- Closes the shoulder gearbox of a welding robot, carries the outer ends of its three shafts and holds its motor.
- Datum: output axis in the joint face; x forward, y down, z outward (mm).
- Joint face of the housing: outline round circles of radius 170 at (0, 0), 88 at (0, 200) and 40 at (−130, 235). Its opening runs round circles of radius 143 at (0, 0), 80 at (−66.3, 141.2) and 63 at (−0.8, 202.9). Screws and dowels are placed by this part.
- Output shaft: tapered bearing 90 × 21.75, back of its cup at z 37.75, with a 0.5 shim.
- Shafts at (−0.8, 202.9), bearing 42 × 12, and (−66.3, 141.2), tapered bearing 47 × 15 with a 0.5 shim. Both begin at z 13.
- Motor at (−68, 197): face z 47, spigot 80, shaft 24, four M8 on a 130 circle, one at 72° from x toward y.
- The 267 output wheel reaches z 8.
- Tooth force on that wheel: 15 kN at peak.
- Oil inside, to be filled and drained here; spatter outside. 400 a year.

With 15 kN at the output wheel, this cover is a bearing carrier first and a lid second. Cast iron matches the stiffness the seats need, and sand casting gives bosses and thin places in one piece.

All three seats and the motor's spigot are bored square to the joint face. Behind each tapered bearing the seat goes 0.5 mm deeper, for the shim that sets preload. Between the bosses the inside is hollowed, leaving a 14 mm roof under the flat centre. The side walls of this hollow have 1.5° of draft and open toward the joint face, by 0.6 mm over their 23 mm of depth; with upright walls the sand would tear there.

Thirteen M8 screws follow the rim, each in a cast scallop so the driver reaches a flat seat. A cord groove 3 mm wide and 2 mm deep runs inside them to hold the oil. One dowel sits in a round hole and the other in a slot pointing at it, so the cover is located without being forced. The filler is high on the flat and the drain near the foot, both M16.

The model, in build123d:

```python
"""Far cover. It is drawn as its mirror image, with y up; the last step mirrors it, so that y points down."""

import math
from functools import cache
from build123d import *

LEAD = 0.5
DRAFT = 1.5  # of the hollow's cast walls
CLEAR = {3: 3.4, 4: 4.5, 5: 5.5, 6: 6.6, 8: 9, 10: 11}  # clearance holes, ISO 273
SINK = {4: 8, 5: 10, 6: 11, 8: 16, 10: 18}  # counterbores
COVER_BEARING = (50, 90, 21.75)
FIRST_BEARING, SECOND_BEARING = (20, 42, 12), (25, 47, 15)
CUP_TIGHT = 0.04
SHIM, SHIM_BORES = 0.5, {26: 19, 28: 20, 30: 25, 37: 34.5, 47: 41, 55: 49, 80: 63, 90: 82}  # by outside diameter; picked at assembly, it sets preload, mesh or end float
CORD_GROOVE = (3, 2)
CORD_LAND = 3.5
SPIGOT_CORD = 2
SQUEEZED = 0.8
RELIEF, RELIEF_DEPTH = 6, 1.5  # under a bearing in a blind seat, so that only its outer ring is held
CAGE_ROOM = 3
END_FLOAT = 0.3  # of a first shaft between the floors of its seats; its outer rings are a sliding fit (H7), so its bearings keep their clearance
STAGE_1, STAGE_2, STAGE_3 = (1, 19, 116), (2, 17, 73), (3, 17, 87)  # module, teeth of the pinion, teeth of the wheel


def centres(stage):
    return stage[0] * (stage[1] + stage[2]) / 2


def tips(stage):
    """Outside diameters of pinion and wheel."""
    return stage[0] * (stage[1] + 2), stage[0] * (stage[2] + 2)


def polar(radius, angle, centre=(0, 0)):
    return centre[0] + radius * math.cos(math.radians(angle)), centre[1] + radius * math.sin(math.radians(angle))


def bearing_to(a, b):
    return math.degrees(math.atan2(b[1] - a[1], b[0] - a[0]))


def ring(circle, count, first=0, centre=(0, 0)):
    return [polar(circle / 2, first + 360 * k / count, centre) for k in range(count)]


def between(radius, other, reach, hand):
    """The place that lies radius from the origin and reach from other."""
    far = math.hypot(*other)
    return polar(radius, bearing_to((0, 0), other) + hand * math.degrees(math.acos((radius**2 + far**2 - reach**2) / (2 * radius * far))))


def train(motor, angle, hand):
    """Motor, first shaft and second shaft of a main gear train about its output wheel."""
    first = polar(centres(STAGE_1), angle, motor)
    return motor, first, between(centres(STAGE_3), first, centres(STAGE_2), hand)


def ball_seat(bearing):
    """Diameter and depth of a blind seat, and of the relief under it."""
    return bearing[1], bearing[2], round(bearing[1]) - RELIEF, RELIEF_DEPTH


def cup_seat(bearing):
    return bearing[1] - CUP_TIGHT, bearing[2], SHIM_BORES[bearing[1]], CAGE_ROOM


FIRST_NEST = ball_seat(FIRST_BEARING)
SECOND_NEST = cup_seat(SECOND_BEARING)
COVER_NESTS = [(FIRST_NEST, END_FLOAT), (SECOND_NEST, SHIM)]  # in a cover each seat is so much deeper
OUTER_SEATS, COVER_CONE, MOTOR_PAD = 64, 67, 98
SIDE_TRAIN = train((-68, -197), -5, -1)
SIDE_LEVEL = 119
SIDE_MOTOR_TURN = 243
MOTOR_HOLE, DOWEL = 30, 10
DOWEL_SLOT = 0.5  # a dowel in a slot has so much room each way
MAIN_FRAME = (112, 10, 130, 8, 80, 120, 96, 26, 75)
SPIGOT = 3
CASE = [(0, 0, 170), (-130, -235, 40), (0, -200, 88)]  # about the output axis: x, y, radius
SEAM = 170
CASE_ROOM = 143
COVER_TOP, COVER_EDGE, COVER_FLAT, COVER_FLAT_D, COVER_SCREW_SEAT = 211, 30, 220, 216, 186
COVER_SCREWS = [polar(155, 164 - 34 * k) for k in range(6)] + [(124, -104), (-157, -55), (-157, -150), (-137, -262), (-22, -273), (48, -258), (88, -186)]
COVER_SCALLOP, COVER_HOLES = 28, [(-58, 8), (50, 87), (79, -42)]  # cast round each screw; blind M6 in the flat
COVER_DOWELS, COVER_DOWEL_DEPTH = [polar(155, 45), (-157, -205)], 12
FILLER_BOSS, COVER_BOSSES, COVER_BOSS = 40, [(40, 26, 8, (120, 0)), (34, 7, 3, (-45, -87))], 3  # a lug at the front of the flat, a ledge at its foot; their height
FILLER_AT = (-71, 70)
PLUG = 16
PLUG_SEAT = (26, 2)
COVER_DRAIN_AT = (8, -250)
ON_BASE = (Align.CENTER, Align.CENTER, Align.MIN)
UP = (0, 0, 1)
DOWN = (0, 0, -1)
CUT = Mode.SUBTRACT


def hull(circles, inset=0):
    """The taut outline round circles (x, y, r)."""
    circles = [(x, y, r - inset) for x, y, r in circles]
    outermost = lambda angle: max(circles, key=lambda c: c[0] * math.cos(angle) + c[1] * math.sin(angle) + c[2])
    seen = [outermost(math.radians(a / 2 + 0.25)) for a in range(720)]
    chain = [c for c, before in zip(seen, seen[-1:] + seen) if c != before]
    normals = [bearing_to(a, b) - math.degrees(math.acos((a[2] - b[2]) / math.dist(a[:2], b[:2]))) for a, b in zip(chain, chain[1:] + chain[:1])]
    with BuildSketch() as outline:
        with BuildLine():
            for a, b, arrive, leave in zip(chain, chain[1:] + chain[:1], normals[-1:] + normals, normals):
                CenterArc(a[:2], a[2], arrive, (leave - arrive) % 360)
                Line(polar(a[2], leave, a), polar(b[2], leave, b))
        make_face()
    return outline.face()


def oblong(length, width, radius, centre=(0, 0), turn=0):
    with BuildSketch() as shape:
        with Locations(centre):
            RectangleRounded(length, width, radius, turn)
    return shape.face()


def circle(d, centre=(0, 0)):
    with BuildSketch() as shape:
        with Locations(centre):
            Circle(d / 2)
    return shape.face()


def prism(face, plane, start, end, draft=0, edge=0, mode=Mode.ADD):
    """A face extruded along a plane's normal from start to end, with draft, and its far edge rounded."""
    with BuildPart() as block:
        extrude(face if face.normal_at().Z > 0 else -face, abs(end - start), taper=draft)
        if edge:
            fillet(block.faces().sort_by(Axis.Z)[-1].edges(), edge)
    add(plane.offset(start) * (block.part if end > start else block.part.mirror(Plane.XY)), mode=mode)


def level(spots, z):
    return [(x, y, z) for x, y, *_ in spots]


def hole(spots, way, d, depth, lead=0):
    with Locations(*[Plane(spot, z_dir=way).location for spot in spots]):
        Cylinder(d / 2, depth, align=ON_BASE, mode=CUT)
        if lead:
            Cone(d / 2 + lead, d / 2, lead, align=ON_BASE, mode=CUT)


def boss(spots, way, d, height, draft=0, mode=Mode.ADD):
    with Locations(*[Plane(spot, z_dir=way).location for spot in spots]):
        if draft:
            Cone(d / 2, d / 2 - height * math.tan(math.radians(draft)), height, align=ON_BASE, mode=mode)
        else:
            Cylinder(d / 2, height, align=ON_BASE, mode=mode)


def seat(spots, way, size, deeper=0):
    """A blind bearing seat with its lead-in and relief."""
    d, depth, relief, room = size
    hole(spots, way, d, depth + deeper, LEAD)
    hole(spots, way, relief, depth + deeper + room)


def slot_ends(fixed, dowel):
    """A dowel's slot points at what locates the piece, and only keeps it from turning."""
    return [polar(way * DOWEL_SLOT, bearing_to(fixed, dowel), dowel) for way in (-1, 1)]


def dowel_slot(ends, d, start, end, plane=Plane.XY):
    for width, depth, draft in ((d, end, 0), (d + 2 * LEAD, start + math.copysign(LEAD, end - start), 45)):
        with BuildSketch() as slot:
            SlotArc(Edge.make_line(*ends), width)
        prism(slot.face(), plane, start, depth, draft, mode=CUT)


def dowel_seats(dowels, d, start, end):
    """A round hole for the first dowel, and a slot for the second."""
    hole(level(dowels[:1], start), UP if end > start else DOWN, d, abs(end - start), LEAD)
    dowel_slot(slot_ends(*dowels), d, start, end)


def cord_groove(middle, plane, way, size=CORD_GROOVE):
    """An O-ring's groove along the edge of a face."""
    width, depth = size
    prism(offset(middle, width / 2, mode=Mode.PRIVATE).face() - offset(middle, -width / 2, mode=Mode.PRIVATE).face(), plane, 0, way * depth, mode=CUT)


def blend(builder, radius):
    """Fillets the corner where the last feature meets the casting."""
    fillet(builder.edges(Select.NEW), radius)


SPIGOT_RECESS = SPIGOT + SQUEEZED * SPIGOT_CORD  # an O-ring lies under the motor's spigot


def motor_screws(frame, at, turn):
    return ring(frame[2], 4, turn + 45, at)


def side_room(margin=0):
    motor, first, second = SIDE_TRAIN
    return hull([(0, 0, CASE_ROOM), (*second, tips(STAGE_2)[1] / 2 + 5), (*motor, 24), (*first, tips(STAGE_1)[1] / 2 + 4)], -margin)


COVER_SEATS, COVER_PAD = (SIDE_LEVEL + h - SEAM for h in (OUTER_SEATS, MOTOR_PAD))
COVER_PLUGS = [(*FILLER_AT, COVER_FLAT + COVER_BOSS - SEAM), (*COVER_DRAIN_AT, COVER_TOP - SEAM)]


@cache
def cover_outside():
    top, flat = COVER_TOP - SEAM, COVER_FLAT - SEAM
    with BuildPart() as cover:
        prism(hull(CASE), Plane.XY, 0, top, 4, COVER_EDGE)
        with BuildSketch(Plane.XZ):
            with BuildLine():
                Polyline((152, top - 16), (0, top - 16), (0, flat), (COVER_FLAT_D / 2, flat))
                RadiusArc((COVER_FLAT_D / 2, flat), (152, top - 16), 75)
            make_face()
        revolve(axis=Axis.Z)
        prism(oblong(MAIN_FRAME[0] + 12, MAIN_FRAME[0] + 12, 22, SIDE_TRAIN[0], SIDE_MOTOR_TURN), Plane.XY, 8, COVER_PAD, 3)
        blend(cover, 6)
        for face in [circle(FILLER_BOSS, FILLER_AT)] + [oblong(*size) for size in COVER_BOSSES]:
            prism(face, Plane.XY, top - 4, flat + COVER_BOSS, 3, 1.5)
        boss(level(COVER_SCREWS, COVER_SCREW_SEAT - SEAM + 1), UP, COVER_SCALLOP, flat, -5, CUT)
    return cover.part


def cover_hollow():
    """The hollow between the bosses; its walls open toward the joint face, so that the sand doesn't tear."""
    low, high = COVER_SEATS - 1, COVER_FLAT - SEAM - 14
    with BuildPart() as hollow:
        boss([(0, 0, low)], UP, 252, high - low, DRAFT)
        boss([(0, 0, low)], UP, COVER_BEARING[1] + 24, high - low, -DRAFT, CUT)
        boss(level(SIDE_TRAIN[2:], low), UP, SECOND_BEARING[1] + 44, high - low, -DRAFT, CUT)
        fillet(hollow.faces().sort_by(Axis.Z)[-1].edges(), 5)
    return hollow.part


@cache
def cover_room():
    with BuildPart() as room:
        prism(side_room(), Plane.XY, 0, COVER_SEATS, 5, 4)
        add(cover_hollow())
    return room.part


def make_near_cover():
    motor = SIDE_TRAIN[0]
    with BuildPart() as cover:
        add(cover_outside())
        add(cover_room(), mode=CUT)
        seat([(0, 0, COVER_SEATS)], UP, cup_seat(COVER_BEARING), COVER_CONE - OUTER_SEATS + SHIM)
        for spot, nest in zip(SIDE_TRAIN[1:], COVER_NESTS):
            seat([(*spot, COVER_SEATS)], UP, *nest)
        hole(level(COVER_HOLES, COVER_FLAT - SEAM), DOWN, 6, 7)
        cord_groove(side_room(CORD_LAND), Plane.XY, 1)
        hole(level(COVER_SCREWS, 0), UP, CLEAR[8], COVER_SCREW_SEAT - SEAM)
        hole(level(COVER_SCREWS, COVER_SCREW_SEAT - SEAM), UP, SINK[8], 40)
        dowel_seats(COVER_DOWELS, DOWEL, 0, COVER_DOWEL_DEPTH)
        prism(oblong(MAIN_FRAME[0] + 4, MAIN_FRAME[0] + 4, 12, motor, SIDE_MOTOR_TURN), Plane.XY, COVER_PAD, COVER_PAD + 10, mode=CUT)
        hole([(*motor, COVER_PAD)], DOWN, MAIN_FRAME[4], SPIGOT_RECESS, LEAD)
        hole([(*motor, COVER_PAD)], DOWN, MOTOR_HOLE, COVER_PAD)
        hole(level(motor_screws(MAIN_FRAME, motor, SIDE_MOTOR_TURN), COVER_PAD), DOWN, 8, 12)
        for spot in COVER_PLUGS:
            hole([spot], DOWN, *PLUG_SEAT)
            hole([spot], DOWN, PLUG, spot[2] - COVER_SEATS + 1)
    return cover.part


with BuildPart() as cover:
    add(mirror(make_near_cover(), Plane.XZ, mode=Mode.PRIVATE))

result = cover.part
```
